The frame is the middle of a 1 kW servo motor's housing: it grips the wound steel core, 86.00 to 86.03 mm across and 45 long, and joins two bearing brackets 82 mm apart. Measured from its front face and the axis, the core starts at 16 mm and has a notch for a 3 mm pin all along it, 3.1 wide at -11.1 across, with its floor 39.7 up; the brackets enter with spigots of 89.99 by 5.5 (front) and 83.99 by 4.5 (rear), each with an O-ring, M4 clearance holes at ±28.5 across and ±44.5 up and a dowel hole at 43 across, 26.5 up; a connector box on top, centred at 50 mm, has M3 holes 27 by 19 apart and takes leads from behind the core; inside the box an M4 screw, 11 across at 50 mm, earths the frame; and M8 bolts with 13 mm heads pass along the corners on a 115 mm circle, all inside a 100 mm square. It carries 8 N m from the core and 500 N across at 80 mm, reaches 96 °C, and 10,000 are needed a year.

The bolts want the corners empty and the bracket screws want metal above and below the bore. A cross does both: 66 mm wide at top and bottom, 62 mm high at the sides, with 1.2 mm beside each bolt head. The section is the same all along, so I extrude it in 6063-T6, saw it to 82 mm and bore it.

The core's seat is bored to 85.9 mm, +0/-0.035, which gives 0.10 to 0.165 mm of grip. Aluminium outgrows the steel by about 0.001 mm per kelvin here, so the least grip lasts to about 120 °C. The most grip strains the wall by 0.165/86, at most 132 MPa. The wall is 6 mm over the core and 4 mm at the front spigot.

A shoulder 1 mm wide stops the core at the rear. A 3 mm pin through the top keys it. At the rear end of the core a 20 by 18 mm opening lets the leads out and ends ahead of the rear spigot, so it does not cut the seal there.

CAD program (build123d, mm):

```python
"""Frame."""

import math
from build123d import *

FLANGE = 100
FRAME_AT = 20
REAR_AT = 102
FRAME_L = REAR_AT - FRAME_AT
TOP_W, SIDE_H, NOTCH_R, RIB_R = 66, 62, 9, 2
SIDE_W = 98
TOP_GROOVES, GROOVE_W, GROOVE_DEPTH = (23.4, 27.8), 2.3, 2
SIDE_GROOVES = (16.6, 21, 25.4)
TAP_DRILL = {3: 2.5, 4: 3.3, 5: 4.2, 8: 6.8}
BRACKET_SCREWS = [(x, y) for y in (44.5, -44.5) for x in (28.5, -28.5)]
FRAME_TAP, FRAME_DRILL = 12, 14
DOWEL_L = 10
DOWEL_IN = 7
DOWEL_DRILL = 2.8
DOWEL_REAM = 2.98
BRACKET_DOWEL = (43, 26.5)
DRAFT = 2
FRONT_SPIGOT_D = 90
STATOR_D = 86
SHRINK_FIT = 0.1
STACK_AT = 36
STACK_L = 45
STACK_END = STACK_AT + STACK_L
PIN_AT = 55
PIN_X = -11.1
REAR_SPIGOT_D = 84
BOX_AT = 70
BOX_SCREWS, BOX_TAP, BOX_DRILL = [(x, y) for y in (9.5, -9.5) for x in (13.5, -13.5)], 6, 6.8
OPENING_W, OPENING_FROM, OPENING_TO, OPENING_R = 20, 79, 97, 3.5
EARTH_X = -11
EARTH_TAP = 5.6
EARTH_DRILL = 6.7
DOWN = (Align.CENTER, Align.CENTER, Align.MAX)


def lean(height, angle=DRAFT):
    """How far a slope of this angle rises over a length; here, the depth of a drill's point over its radius."""
    return height * math.tan(math.radians(angle))


def section(profile):
    """The half section of a turned profile, to revolve about Z."""
    with BuildSketch(Plane.XZ) as half:
        with BuildLine():
            Polyline([(d / 2, z) for d, z in profile], close=True)
        make_face()
    return half.sketch


def outline(corners, z=0):
    """A polygon with its corners rounded, lying at height z."""
    with BuildSketch(Plane.XY.offset(z)) as shape:
        with BuildLine():
            Polyline([corner[:2] for corner in corners], close=True)
        make_face()
        for radius in sorted({r for _, _, r in corners if r}):
            spots = [(x, y) for x, y, r in corners if r == radius]
            fillet([v for v in shape.vertices() if any(math.dist((v.X, v.Y), spot) < 1e-4 for spot in spots)], radius)
    return shape.sketch


def four_ways(quarter):
    """A whole outline from its first quadrant, listed anticlockwise."""
    half = quarter + [(-x, y, r) for x, y, r in reversed(quarter)]
    return half + [(-x, -y, r) for x, y, r in half]


def tapped_hole(size, thread, drilled):
    """A blind tapped hole down from z = 0, ending in the point of a 140 degree drill."""
    core = TAP_DRILL[size]
    with BuildPart() as hole:
        revolve(section([(0, 0), (size, 0), (size, -thread), (core, -thread), (core, -drilled), (0, -drilled - lean(core / 2, 20))]), Axis.Z)
    return hole.part


def reamed_hole():
    """A dowel's blind hole down from z = 0; the dowel stops where the reamer ended."""
    drilled = DOWEL_IN + 1
    with BuildPart() as hole:
        revolve(section([(0, 0), (DOWEL_REAM, 0), (DOWEL_REAM, -DOWEL_IN), (DOWEL_DRILL, -DOWEL_IN), (DOWEL_DRILL, -drilled), (0, -drilled - lean(DOWEL_DRILL / 2, 20))]), Axis.Z)
    return hole.part


def cross(grooved):
    """The outline that frame and brackets share."""
    groove = lambda at: [(at - GROOVE_W / 2, 0, 0.5), (at, GROOVE_DEPTH, 0.6), (at + GROOVE_W / 2, 0, 0.5)] if grooved else []
    side = [(SIDE_W / 2 - depth, y, r) for at in SIDE_GROOVES for y, depth, r in groove(at)]
    top = [(x, FLANGE / 2 - depth, r) for at in TOP_GROOVES for x, depth, r in groove(at)]
    notch = [(SIDE_W / 2, SIDE_H / 2, RIB_R), (TOP_W / 2, SIDE_H / 2, NOTCH_R), (TOP_W / 2, FLANGE / 2, RIB_R)]
    return four_ways(side + notch + top[::-1])


STATOR_SEAT_D, STACK_Z, STOP_Z = STATOR_D - SHRINK_FIT, STACK_AT - FRAME_AT, STACK_END - FRAME_AT
FRAME_PROFILE = [(FRONT_SPIGOT_D + 1, 0), (FRONT_SPIGOT_D, 1), (FRONT_SPIGOT_D, STACK_Z - 3), (STATOR_SEAT_D + 1, STACK_Z - 1.5), (STATOR_SEAT_D, STACK_Z - 0.5),
                 (STATOR_SEAT_D, STOP_Z), (REAR_SPIGOT_D, STOP_Z), (REAR_SPIGOT_D, FRAME_L - 0.8), (REAR_SPIGOT_D + 0.9, FRAME_L)]
RELIEF_D, RELIEF_W = STATOR_D + 0.8, 1.5
PIN_HOLE_AT = (-PIN_X, PIN_AT - BOX_AT)
FRAME_TOP = Plane((0, FLANGE / 2, BOX_AT - FRAME_AT), x_dir=(-1, 0, 0), z_dir=(0, 1, 0))  # where the box stands

with BuildPart() as frame:
    extrude(outline(cross(True)), FRAME_L, dir=(0, 0, 1))
    # both spigot seats and the stator's seat with its shoulder
    revolve(section([(0, 0), *FRAME_PROFILE, (0, FRAME_L)]), Axis.Z, mode=Mode.SUBTRACT)
    with Locations((0, 0, STOP_Z)):
        Cylinder(RELIEF_D / 2, RELIEF_W, align=DOWN, mode=Mode.SUBTRACT)
    with Locations(Plane.XY.reverse(), Plane.XY.offset(FRAME_L)), Locations(BRACKET_SCREWS):
        add(tapped_hole(4, FRAME_TAP, FRAME_DRILL), mode=Mode.SUBTRACT)
    with Locations(Pos(*BRACKET_DOWEL) * Rot(180, 0, 0), Pos(*BRACKET_DOWEL, FRAME_L)):
        add(reamed_hole(), mode=Mode.SUBTRACT)
    # under the box: the opening for the leads, four box screws, the earth screw and the stator pin
    with BuildSketch(FRAME_TOP):
        with Locations((0, (OPENING_FROM + OPENING_TO) / 2 - BOX_AT)):
            RectangleRounded(OPENING_W, OPENING_TO - OPENING_FROM, OPENING_R)
    extrude(amount=-12, mode=Mode.SUBTRACT)
    with Locations(FRAME_TOP):
        with Locations(BOX_SCREWS):
            add(tapped_hole(3, BOX_TAP, BOX_DRILL), mode=Mode.SUBTRACT)
        with Locations((EARTH_X, 0)):
            add(tapped_hole(4, EARTH_TAP, EARTH_DRILL), mode=Mode.SUBTRACT)
        with Locations(PIN_HOLE_AT):
            Hole(DOWEL_REAM / 2, DOWEL_L + 1)

result = frame.part
```
